Six small gearboxes in a floor robot carry their intermediate gears on fixed pins, twelve to a robot and 3.6 million a year, and one pin should serve them all. Heights are from a case's back: in five boxes nylon seats of 1.98 mm bore reach from 0 to 1.8 mm for the first gear and from 2.8 to 5.4 mm for the second, the 2.1 mm holes in the cover begin at 9.6 and 13.2 mm, and nothing may stand out beyond the cover's face at 15 mm; in the sixth, both seats run right through from -1.4 to 1.8 mm and the cover's face is at 11.4 mm. The gears have 2.1 mm bores; the worst one takes 49 N at 3.9 mm and 12 N at 7.9 mm.

Length comes first, since one pin must suit both positions. From the second seat's bottom at 2.8 mm to the cover's face at 15 mm there are 12.2 mm, so the pin is 12 mm long. In the first position it then ends at 12 mm, still 2.4 mm inside the cover's hole. The sixth box has 12.8 mm from face to face, so the pin fits there too.

A diameter of 2 mm grips the 1.98 mm seat and leaves gears and cover 0.1 mm of play. Held near 0.9 and 10.8 mm, the worst pin sees about 113 N mm of bending. On a section modulus of 0.785 mm³ that is some 145 MPa, which cold-worked C10C carries.

Both ends have a small chamfer, 0.2 mm long: one starts the pin in its seat, the other finds the cover's hole. A header crops and chamfers it from wire. The seat's end also has a short straight knurl, since a moulded seat's tolerance can use up a plain pin's 0.02 mm of squeeze and let it slide. Its twelve ridges are rolled up to 2.1 mm across the crests, so they bite 0.06 mm into the seat on each side, and they run from 0.3 to 1.5 mm from that end. This stays inside the shortest seat, 1.8 mm deep, and clear of the gear. The knurled end must go in first: its crests would bind in the 2.1 mm holes of gears and cover.

CAD program (CadQuery, mm):

```python
"""Gear pin. z = 0 is the end that goes into the seat, not the case's back."""

import cadquery as cq

PIN_L = 12

GEAR_PIN = 2
GEAR_PIN_PROFILE = [(0, 0), (GEAR_PIN / 2 - 0.15, 0), (GEAR_PIN / 2, 0.2), (GEAR_PIN / 2, PIN_L - 0.2), (GEAR_PIN / 2 - 0.15, PIN_L), (0, PIN_L)]
KNURL_D, KNURL_FROM, KNURL_TO, KNURL_STEP = 2.1, 0.3, 1.5, 30  # across the crests, from and to above the seat's end, and degrees from ridge to ridge

pin = (
    cq.Workplane("XZ")
    .polyline(GEAR_PIN_PROFILE)
    .close()
    .revolve(360, (0, 0), (0, 1))
    .rotate((0, 0, 0), (0, 0, 1), KNURL_STEP / 2)  # the round face's seam lies between two ridges
)

# the knurl's ridges; the shallow grooves that rolling leaves between them aren't drawn
ridge = (
    cq.Workplane("XY", origin=(0, 0, KNURL_FROM))
    .polyline([(GEAR_PIN / 2 - 0.05, -0.1), (KNURL_D / 2, 0), (GEAR_PIN / 2 - 0.05, 0.1)])
    .close()
    .extrude(KNURL_TO - KNURL_FROM)
)
for a in range(0, 360, KNURL_STEP):
    pin = pin.union(ridge.rotate((0, 0, 0), (0, 0, 1), a))

result = pin
```
